Three of these gears carry the torque between sun and ring in a 5:1 servo gearhead. We need 9,000 a year.

- Sun: 24 teeth, left-handed. Ring: 96 internal teeth, right-handed. Both have normal module 0.5, pressure angle 20° and helix 15°; their teeth are already thinned by 0.009 mm.
- Distance from the gearhead's axis to the gear's axis: 15.53 mm.
- Play wanted in each mesh: 0.018 mm.
- The gear turns on 19 loose needles, 1.5 mm thick and 9.8 long, round a pin of 8.01 mm, with 0.004 mm of play on the diameter. The pins are 8 m6, so they measure 8.006 to 8.015 mm; gears and needles are matched by size class to keep that play.
- Thrust washers on both sides, 14 mm across, stand 10.2 mm apart.
- Peak load: 205 N at each of the two meshes, so 410 N on the needles. Speed on the pin: 1,600 rpm, 3,200 at most.
- Greased for life. Our shop can't grind tooth flanks.

The ring and sun leave room for (96 − 24) / 2 = 36 teeth, right-handed like the ring's. The tip diameter is 19.6 mm. A face of 10 mm leaves 0.2 mm between the washers.

The bore is also the needles' outer race: 8.01 + 2 × 1.5 + 0.004 = 11.014 mm. It has to be hard, and so do the flanks, while the core should stay tough. That points to 16MnCr5, turned, hobbed and case-hardened. Between bore and tooth root 3.2 mm of steel remain, enough to back the race.

Hardening distorts the gear and the flanks can't be ground afterwards. So the gear is held by its teeth on the pitch circle while bore and faces are ground, which makes the race true to the teeth. One bore can't suit every pin: at 11.014 mm, a pin of 8.006 mm has 0.008 mm of play and one of 8.015 mm jams by 0.001 mm. So the bores are ground from 11.010 to 11.019 mm and sorted, and each pin gets a gear and needles that leave it 0.004 mm. Each tooth is 0.009 mm thin, this gear's half of the play in a mesh. Broken edges of 0.3 mm at tips and bore keep burrs away from needles and washers.

The part in FreeCAD (millimetres):

```python
"""Planet gear."""

import math
import FreeCAD as App
import Part
from FreeCAD import Vector

BREAK = 0.3  # broken edges
SNUG = 0.01  # what the pin measures over its nominal diameter
MODULE, PRESSURE_ANGLE, HELIX = 0.5, 20, 15
PLANET_TEETH = 36
THINNING, NEEDLE_PLAY = 0.009, 0.004
FACE = 10
PIN_D = 8
NEEDLE_D = 1.5
PLANET_BORE = PIN_D + SNUG + 2 * NEEDLE_D + NEEDLE_PLAY
SEAM = 3.5  # degrees; lies in a tooth gap at both ends, so that no tooth's chamfer is split


def polar(diameter, angle):
    return Vector(diameter / 2 * math.cos(math.radians(angle)), diameter / 2 * math.sin(math.radians(angle)), 0)


def pitch_radius(teeth):
    return MODULE * teeth / 2 / math.cos(math.radians(HELIX))


def helix_lead(teeth):
    return math.pi * MODULE * teeth / math.sin(math.radians(HELIX))


def tooth_half_angle(teeth, radius, thinning):
    """Half the angle that an involute tooth takes up at that radius."""
    pressure = math.atan(math.tan(math.radians(PRESSURE_ANGLE)) / math.cos(math.radians(HELIX)))
    pitch = pitch_radius(teeth)
    here = math.acos(min(1, pitch * math.cos(pressure) / radius))
    return math.degrees(math.pi / 2 / teeth - thinning / 2 / pitch + math.tan(pressure) - pressure - math.tan(here) + here)


def helical_teeth(teeth, hand, start, length, addendum=1, dedendum=1.25, thinning=THINNING):
    """A toothed cylinder with a tooth on +x at z = start; hand is 1 for a right-handed helix."""
    pitch = pitch_radius(teeth)
    root, tip = pitch - dedendum * MODULE, pitch + addendum * MODULE
    flank = [(2 * r, tooth_half_angle(teeth, r, thinning)) for r in (root, pitch - 0.3 * MODULE, tip)]
    edges = []
    for k in range(teeth):
        middle, step = 360 * k / teeth, 360 / teeth
        rising = [polar(d, middle - half) for d, half in flank]
        falling = [polar(d, middle + half) for d, half in reversed(flank)]
        edges.append(Part.Arc(*rising).toShape())
        edges.append(Part.LineSegment(rising[-1], falling[0]).toShape())
        edges.append(Part.Arc(*falling).toShape())
        edges.append(Part.LineSegment(falling[-1], polar(flank[0][0], middle + step - flank[0][1])).toShape())

    # straight spine, with a helix that guides the twist
    spine = Part.Wire([Part.makeLine(Vector(0, 0, 0), Vector(0, 0, length))])
    guide = Part.makeHelix(helix_lead(teeth), length, pitch, 0, hand < 0)
    sweep = Part.BRepOffsetAPI.MakePipeShell(spine)
    sweep.setAuxiliarySpine(guide, True, 0)
    sweep.add(Part.Wire(edges))
    sweep.build()
    sweep.makeSolid()
    return sweep.shape().translated(Vector(0, 0, start))


def tip_diameter(teeth):
    return 2 * (pitch_radius(teeth) + MODULE)


# turned outline, in the XZ plane
outside, inside = tip_diameter(PLANET_TEETH) / 2, PLANET_BORE / 2
outline = Part.makePolygon([
    Vector(inside + BREAK, 0, 0),
    Vector(outside - BREAK, 0, 0),
    Vector(outside, 0, BREAK),
    Vector(outside, 0, FACE - BREAK),
    Vector(outside - BREAK, 0, FACE),
    Vector(inside + BREAK, 0, FACE),
    Vector(inside, 0, FACE - BREAK),
    Vector(inside, 0, BREAK),
    Vector(inside + BREAK, 0, 0),
])
blank = Part.Face(outline).revolve(Vector(0, 0, 0), Vector(0, 0, 1), 360)
blank = blank.rotated(Vector(0, 0, 0), Vector(0, 0, 1), SEAM)

teeth = helical_teeth(PLANET_TEETH, 1, -1, FACE + 2, addendum=1.2)
teeth = teeth.rotated(Vector(0, 0, 0), Vector(0, 0, 1), -360 / helix_lead(PLANET_TEETH))
planet = blank.common(teeth).removeSplitter()

result = planet
Part.show(result)
```
